The job is the floor of a shallow electronics cabinet that stands on a printer's deck. Datum: x from the middle, y inward from the cabinet's front face, z up from the deck.

Side walls have their inner faces at x ±207.5, and their rear returns begin at y 87. The floor's upper face has to be at z 12.5, because the door turns just above it. The door weighs about 1.5 kg and stands on a shoulder screw with an M4 thread at (−196, 8). A second such screw, at (60, 25), guides the door's stay. Both threads reach 5 below the upper face.

Eight leads of 3 to 6 mm drop through to a deck opening of 210 × 16 at (0, 55). An M4 earth stud is wanted at (−150, 66). The cabinet hangs on the operator's side of a machine that tips that way, so keep it light. 200 a year.

A flat sheet would need feet to reach z 12.5, so I fold them on: front and rear edges turn down to the deck, and make a shallow channel that stands by itself. The space beneath takes the fixings' threads, which end 7.5 mm above the deck.

To save weight it is 1.5 mm 5052-H32, which bends without cracking and welds to the side walls. It is 415 wide to meet both of them. The rear flange ends at y 85.5, 1.5 mm short of the side walls' returns.

A sheet this thin holds no useful thread, so the two shoulder screws get 5.4 mm holes for pressed-in M4 nuts. The pivot's hole is drilled after bending, which places it from the finished front face. The lead slot matches the deck's, 210 × 16 with round ends, and takes a grommet. A 4 mm hole takes the earth stud.

The part in CadQuery (millimetres):

```python
"""Cabinet floor."""

import cadquery as cq

CLINCH_HOLE = {3: 4.2, 4: 5.4}
CELL = 30
LEAD_SLOT = (210, 16)
LEAD_Y = 55
COLUMN_X = 225
INNER_X, MAST_REAR = COLUMN_X - CELL / 2, 3 * CELL
CAB_T = 1.5
CAB_FLOOR = 11
CAB_SHIM = (55, 25, 1)  # the shell goes in with room on each side, which slotted shims fill at the screws
CAB_X = INNER_X - CAB_SHIM[2]
CAB_WALL = CAB_X - CAB_T
CAB_BACK = MAST_REAR - CAB_T
PIVOT = (-196, 8)
STAY_FLOOR = (60, 25)
FLOOR_EARTH_AT = (-150, 66)

t = CAB_T
width, depth = 2 * CAB_WALL, CAB_BACK - 2 * t

# Sheet of thickness t, bent with an inside radius of t
inside = (
    cq.Workplane("XY", origin=(0, t, 0))
    .box(width, depth - 2 * t, CAB_FLOOR, centered=(True, False, False))
    .edges("|X and >Z")
    .fillet(t)
)
sheet = (
    cq.Workplane("XY")
    .box(width, depth, CAB_FLOOR + t, centered=(True, False, False))
    .edges("|X and >Z")
    .fillet(2 * t)
    .cut(inside)
)

openings = (
    cq.Workplane("XY", origin=(0, 0, CAB_FLOOR))
    .pushPoints([(0, LEAD_Y)])
    .slot2D(*LEAD_SLOT)
    .pushPoints([PIVOT, STAY_FLOOR])
    .circle(CLINCH_HOLE[4] / 2)
    .pushPoints([FLOOR_EARTH_AT])
    .circle(4 / 2)
    .extrude(t)
)

result = sheet.cut(openings)
```
